The steel chamber of our 230 V vacuum oven needs a protective earth connection that stays cool enough for an ordinary ring terminal. Please design the piece that leads the earth from the chamber to where the wire can be fitted.

Take the outer face of the chamber's back wall as datum. The wall is 316L, 3 mm thick, and reaches 200 °C. Insulation 50 mm thick lies against it, with a hole of 16 mm for this piece. Behind the insulation there are 34 mm of air before the casing's back panel. The wire, 1 mm² with PTFE insulation, arrives there with an M4 ring terminal 1 mm thick and a toothed washer 8 mm across, and is fitted from behind.

The joint at the wall must be permanent and must not pierce it, as there is vacuum inside. The mains fuses are 8 A. Little heat should leak out this way. One per oven, 400 a year.

A round post with a thin neck does this. It is 10 mm in diameter and 55 mm long, turned from stainless 304 and welded to the back wall. Between a foot of 5 mm and a head of 12 mm, it is turned down to 4.5 mm over a length of 38 mm. 304 welds readily to 316L and conducts heat poorly.

The length brings its end 5 mm clear of the insulation, so the terminal sits in the cooler air. Against heat, the neck has 38 mm / (16 W/mK × 15.9 mm²) = 149 K/W, and foot and head add 17 mm / (16 W/mK × 78.5 mm²) = 14 K/W. Even with that end at room temperature, the post would pass only 175 K / 163 K/W = 1.1 W. Its electrical resistance is still negligible: 0.72 Ω mm²/m × (0.038 m / 15.9 mm² + 0.017 m / 78.5 mm²) = 1.9 mΩ. In a fault the neck warms far less than the 1 mm² wire.

The neck is there for the terminal's sake. With the terminal and the first stretch of wire, the post's end has about 10 cm² to shed heat from, at 10 W/m²K, which makes 100 K/W. A plain 10 mm post has only 44 K/W against that, so its end would settle near 25 °C + 175 K × 100 / 144 = 147 °C, some 40 K too hot for a terminal with a plastic sleeve, which stands about 105 °C. With the neck's 163 K/W it settles near 25 °C + 175 K × 100 / 263 = 92 °C, and near 101 °C if the air behind the insulation warms to 40 °C. So an ordinary terminal will do.

A thinner neck would be cooler still, but it has to bear the screw's tightening. At 1.2 N m it is twisted with 67 MPa, and 304 yields in shear at about 110 MPa. A sideways pull of some 30 N at the end would bend it, so the wire must be tied to the casing and reach the post with some slack.

The end face is wider than the 8 mm toothed washer, so the terminal between them is clamped under the washer's whole rim. An M4 thread, 8 mm deep, takes the terminal's screw from behind and leaves 3 mm of metal round it. The hole is blind and ends within the head, far from the wall. In the 16 mm hole, the post has at least 3 mm of room all round.

CAD program (OpenSCAD, mm):

```openscad
// Earth post. Reaches through the insulation, and its neck chokes the flow of heat, so that the earth wire's terminal stays cool.
// The terminal's end is z = 0; the chamber's wall lies at z = -POST_L.

$fn = 96;

POST_D = 10;
POST_L = 55;
POST_TAP = 8;
POST_NECK = 4.5;  // diameter between foot and head; keeps the terminal below 105 C
POST_FOOT = 5;  // length at the wall, for the weld
POST_HEAD = 12;  // length at the terminal, for the thread
COARSE = [[3, 0.5], [4, 0.7], [5, 0.8], [6, 1]];  // pitches
eps = 0.01;

// A solid of revolution about z, from an outline of [diameter, z].
module turned(outline) {
    rotate_extrude()
        polygon([for (p = outline) [p[0] / 2, p[1]]]);
}

// Drilled down from z = 0, with the drill's point.
module blind_hole(d, deep) {
    turned([[0, eps], [d, eps], [d, -deep], [0, -deep - d / 2 / tan(59)]]);
}

// A blind thread down from z = 0; its core hole goes two pitches further.
module tapped_hole(d, pitch, deep) {
    blind_hole(d - pitch, deep + 2 * pitch);
    translate([0, 0, -deep])
        cylinder(d = d, h = deep + eps);
}

difference() {
    turned([[0, -POST_L], [POST_D, -POST_L], [POST_D, POST_FOOT - POST_L], [POST_NECK, POST_FOOT - POST_L],
            [POST_NECK, -POST_HEAD], [POST_D, -POST_HEAD], [POST_D, 0], [0, 0]]);
    tapped_hole(4, lookup(4, COARSE), POST_TAP);
}
```
